A pendant hangs from a cord that passes through a slot in its case. Just above the case, both strands have to be gathered, so that they form a short eye and the pendant hangs straight.

- Cord: braided polyester, 3 mm, two strands side by side.
- It is fitted after the cord has been threaded, with the cord's ends still free, and starts about 10 mm above the case.
- The strands carry up to 20 N each, both pulling the same way; the part must not creep along them.
- It lies on clothing or skin day and night: no edge may scratch or snag.
- It is in plain sight, next to a white case.
- 50,000 a year, for a cheap product.

Since the strands pull together, the sleeve only has to grip, not carry the pendant. A strip of soft C260 brass, 0.25 mm thick, is stamped to an open U, laid round both strands and curled shut, so nothing has to be threaded through it.

The shape is two barrels side by side, each with a 2 mm bore. They are open to each other in the middle, which adds 0.5 mm² to each bore's 3.1 mm². That squeezes a 3 mm strand from 7.1 to 3.6 mm², 51% of its area, which is what should stop creep; a pull test has to confirm it. The edges curl in between the strands and nearly meet at the front, so they point into the braid and not at the skin. The corners at the sleeve's two ends do lie against skin, and would scratch if they were left square: before plating, the stamped pieces are tumbled until their corners are rounded by about 0.1 mm. A length of 10.5 mm spreads the grip. Outside it measures 4.8 x 2.5 mm.

Plating with bright tin over copper keeps the brass from tarnishing, and bears the curling. Nickel would keep it bright too, but doesn't suit a part that lies on skin: some wearers are allergic to it, and plain nickel commonly gives off more than the 0.5 µg/cm² a week that the EU allows in lasting contact with skin. Tin, copper and C260 brass have no nickel to give off. The order to the plater must rule out a nickel layer under the tin, which is common.

The part in CadQuery (millimetres):

```python
"""Crimp sleeve. Two barrels whose edges nearly meet at the front, which faces -Y.

Z runs up the cord from the sleeve's lower end, about 10 mm above the case.
Brass C260, plated with bright tin over copper: no nickel, as it lies on skin.
"""

import math

import cadquery as cq

SLEEVE_L = 10.5
BARREL_X = 1.15
SLEEVE_T, BARREL_R, CURL = 0.25, 1, 235
END_R = 0.1  # the ends' corners, rounded by tumbling


def barrel_point(radius, curl):
    """Point on the right barrel, curl degrees clockwise from its back (+Y), seen from above."""
    a = math.radians(90 - curl)
    return (BARREL_X + radius * math.cos(a), radius * math.sin(a))


OUTER_R = BARREL_R + SLEEVE_T

result = (
    cq.Workplane("XY")
    .moveTo(0, BARREL_R)
    .lineTo(BARREL_X, BARREL_R)
    .threePointArc(barrel_point(BARREL_R, CURL / 2), barrel_point(BARREL_R, CURL))
    .lineTo(*barrel_point(OUTER_R, CURL))
    .threePointArc(barrel_point(OUTER_R, CURL / 2), (BARREL_X, OUTER_R))
    .lineTo(0, OUTER_R)
    .close()
    .extrude(SLEEVE_L)
    .mirror("YZ", union=True)
    .faces("|Z")
    .edges()
    .fillet(END_R)
)
```
